A toothed belt drive must be closed against talc and rubber dust, yet stay easy to inspect. This is the frame between its carrying plate and its sheet cover. Coordinates in mm from the middle of the outline, y up.

- Plate and 2 mm cover are both 104 x 254, corners R5.
- Six M5 x 50 screws at (±46, 0) and (±46, ±121) go through cover and frame into the plate, which has 12 mm of thread.
- With the cover off, the frame must stay on by itself. The plate has M4 threads at (46, 31) and (-46, -31), 8.5 deep, and 4 mm dowels at (0, ±121), 6 proud.
- Belt, pulleys and their screws fill x ±25.5, y -98 to +100, up to 28 above the plate.
- A foam strip, 3 wide and 3 thick, seals each face and must be pressed to 2.
- 40 a year.

At 40 a year a mould makes no sense, so the frame is milled from 6061 plate. It is 40 mm deep, which leaves 12 mm above the pulley screws and puts 8 mm of each M5 screw into the plate.

Walls are 5 mm. Round bosses of 7 mm radius grow from them for the M5 screws and the dowels, and of 9 mm radius for the two M4 screws. All inner corners blend at R8.5, so a stout 16 mm cutter can go round the whole depth.

The M4 heads are sunk 27 mm. Screws 20 mm long then reach 7 mm into the plate, and hold the frame while the cover is off.

Both faces have a rebate round the opening, 2 mm deep and 3.3 mm wide. The foam is pressed to exactly 2 mm when metal meets metal, so tightening cannot crush it. The dowel holes are 4.2 mm, so the frame slips on by hand.

The part in build123d (millimetres):

```python
"""Belt housing."""

import math
from build123d import *

CLEAR = {4: 4.5, 5: 5.5, 6: 6.6, 8: 9, 12: 13.5}
COUNTERBORE = {4: 8, 5: 10, 6: 11, 12: 20}
POINT = 140  # drill point
LEAD_IN = 0.5
HOUSING_W, HOUSING_H, HOUSING_R, HOUSING_Y = 104, 254, 5, 72  # HOUSING_Y: its middle
HOUSING_T = 40
HOUSING_WALL = 5
REBATE = 2
REBATE_W = 3.3
BOSS_INSET, BOSS_R, BOSS_BLEND = 6, 7, 8.5
BOSS_X, BOSS_Y = HOUSING_W / 2 - BOSS_INSET, HOUSING_H / 2 - BOSS_INSET
COVER_SCREWS = [(x, HOUSING_Y + y) for x in (-BOSS_X, BOSS_X) for y in (-BOSS_Y, 0, BOSS_Y)]
HOUSING_DOWELS, HOUSING_DOWEL, HOUSING_DOWEL_DEPTH = [(0, HOUSING_Y - BOSS_Y), (0, HOUSING_Y + BOSS_Y)], 4, 7
HOUSING_SCREWS = [(side * BOSS_X, HOUSING_Y + side * 31) for side in (-1, 1)]  # they keep the housing on while its cover is off
HOUSING_BOSS_R = 9
HOUSING_SINK = 27


def revolved(outline):
    """A solid of revolution about Z from (diameter, z) corners."""
    return Solid.revolve(Face(Wire.make_polygon([(d / 2, 0, z) for d, z in outline])), 360, Axis.Z)


def drilled(d, depth, mouth=0):
    """A blind hole that ends in the drill's point, from z = 0 down."""
    top = [(d + 2 * mouth, 0), (d, -mouth)] if mouth else [(d, 0)]
    return revolved([(0, 0), *top, (d, -depth), (0, -depth - d / 2 / math.tan(math.radians(POINT / 2)))])


def housing_outline():
    with BuildSketch() as outline:
        with Locations((0, HOUSING_Y)):
            RectangleRounded(HOUSING_W, HOUSING_H, HOUSING_R)
    return outline.sketch


def housing_room():
    with BuildSketch() as room:
        with Locations((0, HOUSING_Y)):
            Rectangle(HOUSING_W - 2 * HOUSING_WALL, HOUSING_H - 2 * HOUSING_WALL)
        with Locations(*COVER_SCREWS, *HOUSING_DOWELS):
            Circle(BOSS_R, mode=Mode.SUBTRACT)
        with Locations(*HOUSING_SCREWS):
            Circle(HOUSING_BOSS_R, mode=Mode.SUBTRACT)
        fillet([v for v in room.vertices() if sum(e.geom_type == GeomType.LINE for e in room.edges() if v in e.vertices()) == 1], BOSS_BLEND)
    return room.sketch


def round_the_room(by):
    with BuildSketch() as wider:
        offset(housing_room(), amount=by)
    return wider.sketch


with BuildPart() as housing:
    extrude(housing_outline(), amount=HOUSING_T)
    extrude(housing_room(), amount=HOUSING_T, dir=(0, 0, 1), mode=Mode.SUBTRACT)
    for z in (0, HOUSING_T - REBATE):
        extrude(Pos(0, 0, z) * round_the_room(REBATE_W), amount=REBATE, dir=(0, 0, 1), mode=Mode.SUBTRACT)
    with Locations(*COVER_SCREWS):
        Hole(CLEAR[5] / 2)
    with Locations(*[(x, y, HOUSING_T) for x, y in HOUSING_SCREWS]):
        CounterBoreHole(CLEAR[4] / 2, COUNTERBORE[4] / 2, HOUSING_SINK)
    with Locations(*[Location((x, y, 0), (180, 0, 0)) for x, y in HOUSING_DOWELS]):
        add(drilled(HOUSING_DOWEL + 0.2, HOUSING_DOWEL_DEPTH, LEAD_IN), mode=Mode.SUBTRACT)

result = housing.part
```
